Please design the seat for a servo's lid in the underside of a wing. The servo hangs on the lid, so its whole reaction passes through your part.

Datum: centre of the lid on the wing's outer surface; x aft, square to the aileron's hinge line, which is swept 26°; y outboard along that line, z outward. The lid is 90 × 82 mm with 8 mm corners, 2 mm thick, and must lie flush. Four 2.9 × 9.5 mm tapping screws pass it at x = ±39, y = ±34. The skin is 1 mm thick, with a window of 91 × 83 mm, and bows outward by about 0.6 mm over 108 mm along x. Servo and posts pass inward within 58 × 54 mm about the centre.

Load: 100 N along x, either way, acting 22 mm outside the lid's seat at y = +19. Forty a year, for the left wing.

A 1 mm skin can't hold screws, so the frame must spread the servo's load into it. I print it in PA12, since one face has to follow the skin's bow.

Its outside is 108 × 100 mm, which leaves a flange 8.5 mm wide behind the skin all round for glue. The recess matches the window, 91 × 83 mm, which leaves a 0.5 mm gap all round the lid. Its floor lies 2.2 mm below the wing's surface, though the lid is only 2 mm thick, because the lid is flat and the skin bows: on a floor 2 mm down, the lid's middle would end flush, but its front and rear edges would stand 0.4 mm proud. Now the middle lies 0.2 mm deep and those edges stand 0.2 mm proud, so the lid is within 0.2 mm of the skin everywhere.

Under the lid runs a ledge 5 mm thick. The opening inside it is 68 × 64 mm, 5 mm clear of servo and posts on each side. The ledge is therefore 9.5 to 11.5 mm wide, enough for 2.2 mm pilot holes. The load's moment is 100 N × 22 mm = 2.2 N m; over two pairs of screws 78 mm apart, that is 14 N on each. The force itself also pushes the screws sideways: 25 N on each, and 9 N more from its twist of 100 N × 19 mm = 1.9 N m, which together make 32 N on the worst.

CAD program (CadQuery, mm):

```python
"""Wing servo frame left.

Drawn in its place in the wing panel: origin at the root's leading edge, x outboard, y aft, z up.
The bay is the brief's datum, with the brief's axes.
"""

import math
import cadquery as cq

SKIN = 1
PLY = 4
BOND, SLIP, SEAM = 0.08, 0.2, 0.5  # glue line, play between servo and lid, gap round the lid
CAMBER = 0.2
SWEEP = 26
PANEL_SPAN, PANEL_CHORD, PANEL_THICK = 805, 488, 68
START, END = 0.3, PANEL_SPAN
ROOT = (0, PANEL_CHORD, PANEL_THICK)
TIP = (PANEL_SPAN * math.tan(math.radians(SWEEP)), PANEL_CHORD, PANEL_THICK)
HINGE = 117  # how far it lies ahead of the trailing edge
NOSE_GAP = 1.5
AILERON_HORN = 270
PUSHROD = 110
SERVO_L = 40.4
SERVO_W = 20
SERVO_AXIS = 10.1
SERVO_BALL = 19
COVER, COVER_T, COVER_R, COVER_SCREWS = (90, 82), 2, 8, (78, 68)
COVER_SINK = 0.2  # the lid is flat and the skin bows: this halves what its edges stand proud


def sin(a):
    return math.sin(math.radians(a))


def cos(a):
    return math.cos(math.radians(a))


def steps(a, b, count):
    return [a + (b - a) * k / count for k in range(count + 1)]


def solve(rising, low, high):
    for _ in range(36):
        middle = (low + high) / 2
        low, high = (middle, high) if rising(middle) < 0 else (low, middle)
    return low


def foil(section, a):
    front, chord, thick = section
    u = (1 - cos(a)) / 2
    return cq.Vector(0, front + chord * u, thick * sin(a) * (0.706 - 0.536 * u) * (1 + CAMBER * sin(a)))


def foil_height(section, y, face):
    return foil(section, face * math.degrees(math.acos(1 - 2 * (y - section[0]) / section[1]))).z


# The hinge line in its panel (z along it, x aft, y up), with the nose radius and trailing-edge drop of the surface on it
hinge_y = ROOT[0] + ROOT[1] - HINGE
top, bottom = (foil_height(ROOT, hinge_y, face) for face in (1, -1))
hinge_r = round((top - bottom) / 2 + SKIN, 1)
drop = (top + bottom) / 2
sweep = math.degrees(math.atan2(sum(TIP[:2]) - sum(ROOT[:2]), END - START))
hinge = cq.Plane(
    origin=(START, hinge_y, drop),
    xDir=(-sin(sweep), cos(sweep), 0),
    normal=(cos(sweep), sin(sweep), 0),
)


def panel_skin(s, a, back=HINGE + hinge_r / 2 / cos(sweep)):
    """The angle 180 is the skin's rear edge: the lip over the surface's nose."""
    root, end = (foil(section, a * math.acos(2 * back / section[1] - 1) / math.pi) for section in (ROOT, TIP))
    return root + (end - root) * ((s - START) / (END - START)) + cq.Vector(s, 0, 0)


def outward(s, a, back):
    """The skin's normal, and that of its section's plane."""
    first, second, third = (panel_skin(s, k, back) for k in (0, 90, -90))
    across = (second - first).cross(third - first).normalized()
    along = panel_skin(s + 0.05, a, back) - panel_skin(s - 0.05, a, back)
    around = panel_skin(s, a + 0.05, back) - panel_skin(s, a - 0.05, back)
    normal = along.cross(around).normalized()
    flat = normal - across * normal.dot(across)
    if flat.dot(panel_skin(s, a, back) - (second + third) * 0.5) <= 0:
        normal = normal * -1
    return normal, across


def grown(s, a, by, back):
    """The point of the same section that lies a wall's thickness outside the skin (inside, if negative)."""
    normal, across = outward(s, a, back)
    lean = normal.dot(across)
    return panel_skin(s, a, back) + (normal - across * lean) * (by / (1 - lean * lean))


def panel_side(s, face, by, back):
    return [grown(s, face * (a - 30 * sin(a)), by, back) for a in steps(0, 180, 16)]


def panel_core(by=-BOND):
    """The room between the skins, from the leading edge back to the rear web."""
    back = HINGE + (hinge_r + NOSE_GAP + PLY - by) / cos(sweep)
    wires = []
    for s in (START, END):
        points = panel_side(s, 1, by, back)[::-1] + panel_side(s, -1, by, back)[1:]
        skin = cq.Edge.makeSpline(points, parameters=list(range(len(points))))
        web = cq.Edge.makeLine(points[-1], points[0])
        wires.append(cq.Wire.assembleEdges([skin, web]))
    return cq.Solid.makeLoft(wires, True)


def panel_height(along, ahead, face):
    """The height of a skin's inside above the hinge line, at a place measured from that line."""
    at = hinge.toWorldCoords((-ahead, 0, along))
    return panel_skin(at.x, face * solve(lambda a: panel_skin(at.x, a).y - at.y, 0, 180)).z - drop


def servo_bay():
    """The place of the servo's bay, its z pointing out of the lower skin."""
    depth = SERVO_W / 2 + COVER_T + SLIP - SKIN

    def rise(ahead):
        return panel_height(AILERON_HORN - SERVO_BALL, ahead, -1)

    ahead = solve(lambda d: math.hypot(d, rise(d) + depth) - PUSHROD, 50, PUSHROD)
    slope = math.degrees(math.atan2(rise(ahead - 20) - rise(ahead + 40), 60))
    axis = cq.Vector(-ahead, rise(ahead) + depth, AILERON_HORN - SERVO_BALL)
    aft = cq.Vector(cos(slope), sin(slope), 0)
    out = cq.Vector(aft.y, -aft.x, 0)
    middle = axis + out * (SERVO_W / 2 + COVER_T + SLIP) + aft * (SERVO_AXIS - SERVO_L / 2)
    return cq.Plane(cq.Location(hinge) * cq.Location(cq.Plane(middle, aft, out)))


bay = servo_bay()


def rounded_bar(w, h, r, low, high):
    return (
        cq.Workplane(bay)
        .workplane(offset=low)
        .placeSketch(cq.Sketch().rect(w, h).vertices().fillet(r))
        .extrude(high - low)
    )


screws = cq.Workplane(bay).workplane(offset=-12).rarray(*COVER_SCREWS, 2, 2).circle(2.2 / 2).extrude(12)

result = (
    rounded_bar(COVER[0] + 18, COVER[1] + 18, COVER_R + 9, -COVER_T - COVER_SINK - 5, 3)
    .intersect(cq.Workplane(obj=panel_core()))
    .cut(rounded_bar(COVER[0] + 2 * SEAM, COVER[1] + 2 * SEAM, COVER_R + SEAM, -COVER_T - COVER_SINK, 5))
    .cut(rounded_bar(COVER[0] - 22, COVER[1] - 18, 5, -12, 5))
    .cut(screws)
)
```
